- Joins a small DC motor to the rear of a planetary gearhead and closes the gearhead there.
- Datum: the ring gear's rear face and axis; distances run into the ring.
- Ring gear: 31.5 mm outside, 20.8 mm across its tooth tips. Three M2.5 tie screws on a 13.5 mm radius, 120 degrees apart, end 3.6 mm behind the datum. A 2 mm pin sits on the same radius, opposite one of them.
- Motor: 26 mm across, with an 8 mm boss 2 mm long. Two M2 threads lie 7.3 mm each side of the axis, square to the line of pin and opposite screw. Its shaft stands 11.4 mm from its face and must end at 6.4 mm.
- The first planets start at 2.4 mm, behind a loose 0.3 mm washer that needs a flat seat.
- Load: a 115 g motor at 4 g. Grease must stay in.
- 300 a year.

The motor's shaft fixes the thickness: 11.4 - 6.4 = 5 mm between motor and ring. That is also enough for the tie screws to thread into the adapter itself, with 3.6 mm of engagement, so there are no nuts behind it.

A spigot of 20.76 mm centres in the tips of the ring's teeth. It is 2 mm long, which leaves 0.1 mm of play beyond the washer. An 8 mm bore takes the motor's boss. Spigot and bore are turned in one chucking, because together they put the motor's pinion in the middle of its planets.

The M2 screws go in from the gearhead side. Their heads sink into 4.2 mm counterbores, 3.4 mm deep, so the washer lies flat over them.

Loads are slight, so 6061-T6 is ample. Counterbores are milled; tie threads and the 2.1 mm pin hole follow in a jig.

The model, in CadQuery:

```python
"""Motor adapter."""

import cadquery as cq
from math import cos, radians, sin


def polar(radius, angle, about=(0, 0)):
    return about[0] + radius * cos(radians(angle)), about[1] + radius * sin(radians(angle))


LEAD_IN = 0.3
SLIP = 0.04  # off a pilot
CLEAR = {2: 2.2, 2.5: 2.7, 3: 3.4, 4: 4.5}  # screw size: clearance hole
THIRDS = (0, 120, 240)
GEARHEAD_D = 31.5
RING_BORE = 20.8
SPIGOT_L = 2
ADAPTER_L = 5
TIE_D = 2.5
TIE_R = 13.5
RING_PIN_HOLE = 2.1
RING_PIN_ANGLE = 180
MOTOR_BOSS_D = 8
MOTOR_SCREW_R = 7.3
MOTOR_CBORE_D = 4.2
MOTOR_CBORE_DEPTH = 3.4

SPIGOT_D = RING_BORE - SLIP  # centres in the tips of the ring's teeth
RING_PIN_SPOT = polar(TIE_R, RING_PIN_ANGLE)
MOTOR_SCREWS = [(0, side * MOTOR_SCREW_R) for side in (-1, 1)]

adapter = (
    cq.Workplane("XY")
    .circle(GEARHEAD_D / 2)
    .extrude(-ADAPTER_L)
    .edges("%CIRCLE")
    .chamfer(LEAD_IN)
    .faces(">Z")
    .workplane(origin=(0, 0, 0))
    .circle(SPIGOT_D / 2)
    .extrude(SPIGOT_L)
    .faces(">Z")
    .edges()
    .chamfer(LEAD_IN)
    .faces(">Z")
    .workplane(origin=(0, 0, 0))
    .hole(MOTOR_BOSS_D)
    .faces("<Z")
    .edges(cq.selectors.RadiusNthSelector(0))
    .chamfer(LEAD_IN)
)
adapter = (
    adapter.faces(">Z")
    .workplane(origin=(0, 0, 0), tag="top") if False else adapter.faces(">Z").workplane(origin=(0, 0, 0))
).tag("top").polarArray(TIE_R, 0, 360, len(THIRDS)).hole(TIE_D)
adapter = (
    adapter.workplaneFromTagged("top")
    .pushPoints([RING_PIN_SPOT])
    .hole(RING_PIN_HOLE)
    .faces(">Z")
    .workplane(origin=(0, 0, 0))
    .pushPoints(MOTOR_SCREWS)
    .cboreHole(CLEAR[2], MOTOR_CBORE_D, MOTOR_CBORE_DEPTH)
)

result = adapter
```
